A litter boat funnels its catch with two upright mesh panels, each in a welded rectangular frame 420 mm long and 320 mm high. Design the frame's top and bottom member; one design serves for both.

- It meets an upright of its own section at each end. The corners must be closed and smooth, so that no film or line catches.
- A 4 mm thick 316 arm is welded on its outer long face for 170 mm from the root. The arm tapers to 20 mm wide at its tip, where its weld needs 5 mm of land on each side.
- A 316 mesh sheet is welded to the side that faces the litter.
- A snag at the panel's tip puts 150 N on this member, square to the panel.
- The lower 130 mm of the panel is under sea water. The frame is pickled in acid after welding, so no space may be sealed.
- 48 a year.

The arm's weld fixes the width: 20 mm plus 5 mm of land on each side makes 30 mm. Square 316 tube, 30 × 30 × 1.5 mm, is stock and gives the mesh a flat seat on the next face.

Strength is ample. Beyond the arm's tip 250 mm is free, so 150 N makes 37.5 N m. With a section modulus of about 1.5 cm³ that is 25 MPa.

Both ends are sawn at 45 degrees, which leaves 420 mm on the outer face and 360 mm on the inner. Mitres close the corners without caps, and the bores of the four members join up. A 5 mm hole at mid-length, in the side away from the mesh, vents the frame during welding and lets acid and sea water in and out. What lies below the hole has to be tipped out after pickling.

The part in FreeCAD (millimetres):

```python
"""Wing rail."""

import FreeCAD as App
import Part
from FreeCAD import Vector

WING_L = 420
WING_TUBE = 30
WING_WALL = 1.5


def holes(d, *places):
    return [(place, d) for place in places]


WING_DRAIN = holes(5, Vector(0, 0, WING_TUBE / 2))


def drills(pattern, depth=7):
    return [Part.makeCylinder(d / 2, 2 * depth, place - Vector(0, 0, depth)) for place, d in pattern]


def rounded_bar(size, radius, length):
    bar = Part.makeBox(2 * length, size, size, Vector(-length, -size / 2, -size / 2))
    return bar.makeFillet(radius, [e for e in bar.Edges if e.BoundBox.XLength > length])


length = WING_L

tube = rounded_bar(WING_TUBE, 2 * WING_WALL, length).cut(
    rounded_bar(WING_TUBE - 2 * WING_WALL, WING_WALL, length)
)

# 45 degree mitres, longest on the -y side
middle = (length - WING_TUBE) / 2
w = WING_TUBE
mitre = Part.Face(Part.makePolygon([
    Vector(-middle - w, -w, -w),
    Vector(middle + w, -w, -w),
    Vector(middle - w, w, -w),
    Vector(-middle + w, w, -w),
    Vector(-middle - w, -w, -w),
])).extrude(Vector(0, 0, 2 * w))
tube = tube.common(mitre)

tube = tube.cut(drills(WING_DRAIN))

result = tube.removeSplitter()
Part.show(result)
```
